- Carries 20 kHz vibration from an ultrasonic head into a liquid sample, and enlarges it on the way. Datum: the joint face, downward positive.
- Head: flat face 12 mm across, with an M6 x 1 thread 11 mm deep. The user changes probes with two spanners, at 4 N m.
- Tip: 2 mm across, moving at least 100 micrometres peak to peak; 125 is expected.
- It must resonate at 20 kHz together with the head.
- The tip dips 5 to 20 mm into a vessel 27 mm wide inside, and the probe may touch nothing there.
- Touches the sample: wiped with 70% ethanol, autoclaved at 121 °C.
- 1,500 a year.

Fatigue picks the material. In a uniform slim bar at 125 micrometres, peak stress is E x 2πf/c x half the stroke: 114 GPa x 25 per metre x 62 micrometres = 180 MPa in titanium. Stainless steel would see over 300 MPa, more than common grades bear without end. Titanium also stands ethanol and the autoclave.

The probe is turned in one piece, 157 mm long below the joint. It narrows from 12 to 7.5 mm, with a 2.5 mm radius at the neck, then tapers to 2 mm between 73 and 126 mm. Each reduction enlarges the stroke, and the lengths of shank and taper tune the resonance, which is to be tested. The last 31 mm are 2 mm thick throughout, so even at 20 mm of dip only the slim part is wetted.

The stud is 9 mm long, short of the thread's end, so the flat faces meet and carry the wave. At 4 N m it pulls 4 / (0.2 x 0.006) = 3,300 N, or 200 MPa in its 4.6 mm neck. Flats 10 mm across take the spanner.

CAD program (build123d, mm):

```python
"""Probe. The joint face is at z = 0 and z points up: the stud is above it, and the body at negative z. The constants give depths below the joint as positive figures."""

from build123d import *

CUT = Mode.SUBTRACT
SHAFT_D, SHAFT_AF, FLAT_L = 12, 10, 8
PROBE_L, PROBE_HEAD_L, PROBE_FLAT_Z, SHANK_D, SHANK_END, TAPER_END, TIP_D, NECK_R = 157, 19, 7, 7.5, 73, 126, 2, 2.5
PROBE_THREAD = 6
PROBE_STUD_L = 9
PROBE_RELIEF = (4.6, 2)


def turned(*corners, mode=Mode.ADD):
    """Revolves corners (diameter, z) or (diameter, z, corner radius) about z."""
    with BuildSketch(Plane.XZ) as section:
        Polygon(*[(c[0] / 2, c[1]) for c in corners], align=None)
        for d, z, r in (c for c in corners if len(c) == 3):
            fillet(section.vertices().sort_by_distance((d / 2, z, 0))[0], r)
    return revolve(section.sketch, Axis.Z, mode=mode)


def stud(d, length, relief, z, way):
    """Corners of a threaded stud that starts at z, from its relief to its tip."""
    neck, tip = z + way * relief[1], z + way * length
    return [(relief[0], z), (relief[0], neck), (d, neck), (d, tip - way * d / 10), (0.8 * d, tip), (0, tip)]


def flats(across, z, length):
    """Two spanner flats, square to y."""
    with Locations(*[(0, s * (across / 2 + 2), z) for s in (-1, 1)]):
        return Box(20, 4, length, mode=Mode.PRIVATE)


with BuildPart() as probe:
    turned(*stud(PROBE_THREAD, PROBE_STUD_L, PROBE_RELIEF, 0, 1), (0, -PROBE_L), (TIP_D, -PROBE_L), (TIP_D, -TAPER_END), (SHANK_D, -SHANK_END),
           (SHANK_D, -PROBE_HEAD_L - (SHAFT_D - SHANK_D) / 2, NECK_R), (SHAFT_D, -PROBE_HEAD_L), (SHAFT_D, 0))
    add(flats(SHAFT_AF, -PROBE_FLAT_Z, FLAT_L), mode=CUT)

result = probe.part
```
